- Carries two switch cams that copy the angle of a slow swivel joint. It turns back and forth through at most 276°, at about 1 rpm.
- Datum: the middle of the teeth of its small gear wheel, z upward.
- Gear wheel: 8 mm bore, from z −2.5 to 5.8; fixed to the shaft.
- Aluminium case: reamed 8 mm hole from z 6 to 58. The shaft and wheel enter from below.
- Cams: 8 mm bore, at z 62 to 68 and 75 to 81, each clamped by an M3 set screw at any angle.
- Room: z −30 to 90.
- Load: a few newtons from each switch roller.
- The space below the hole is greased; the one above holds live switches, and a flame must not pass between them.
- 600 a year.

Slow motion and light load allow a plain shaft running straight in the case, without bushes. Phosphor bronze runs well in the reamed aluminium hole and is easily turned from bar against the tailstock.

One diameter of 7.95 mm serves the gear wheel, hole and cams, so every piece slides on from the top end. It leaves 0.05 mm of clearance over 52 mm of hole, a long narrow gap that holds back flame and grease.

A 12 mm head, 2 mm thick, supports the wheel from below. Just above the hole a groove at z 58.1 to 59.0 takes an 8 mm circlip. The shaft then hangs from the case floor, and the wheel's boss limits its upward play. It ends at z 81.5, half a millimetre past the upper cam, and is 86 mm long in all.

The part in FreeCAD (millimetres):

```python
"""Counter shaft."""

import FreeCAD as App
import Part
from FreeCAD import Vector

BREAK = 0.5  # lead-in on every turned corner
CLIP_8_GROOVE, CLIP_8_SLOT = 7.6, 0.9  # DIN 471 on a shaft
COUNTER_GEAR_START = -2.5
DRUM_FLOOR = 58
CAM_T = 6
CARRIER_T = 4
CARRIER_GAP = 9
DECKS = [DRUM_FLOOR + CARRIER_T + k * (CARRIER_T + CARRIER_GAP) for k in (0, 1)]  # on which the two switches and their cams lie
COUNTER_CLIP = DRUM_FLOOR + 0.1
COLLAR_D, COLLAR_L = 12, 2
SHAFT_D = 7.95
SHAFT_END = DECKS[1] + CAM_T + 0.5


def cylinder(d, start, end):
    """A cylinder on the Z axis from start to end."""
    return Part.makeCylinder(d / 2, end - start, Vector(0, 0, start))


collar = cylinder(COLLAR_D, COUNTER_GEAR_START - COLLAR_L, COUNTER_GEAR_START)
shaft = cylinder(SHAFT_D, COUNTER_GEAR_START, SHAFT_END)
part = collar.fuse(shaft).removeSplitter()

# Both rims of the collar and the shaft's free end
corners = [
    e for e in part.Edges
    if isinstance(e.Curve, Part.Circle)
    and (e.Curve.Radius > SHAFT_D / 2 + 0.1 or e.CenterOfMass.z > SHAFT_END - 0.1)
]
part = part.makeChamfer(BREAK, corners)

# Circlip groove
clip_end = COUNTER_CLIP + CLIP_8_SLOT
groove = cylinder(COLLAR_D, COUNTER_CLIP, clip_end).cut(cylinder(CLIP_8_GROOVE, COUNTER_CLIP, clip_end))

result = part.cut(groove)
Part.show(result)
```
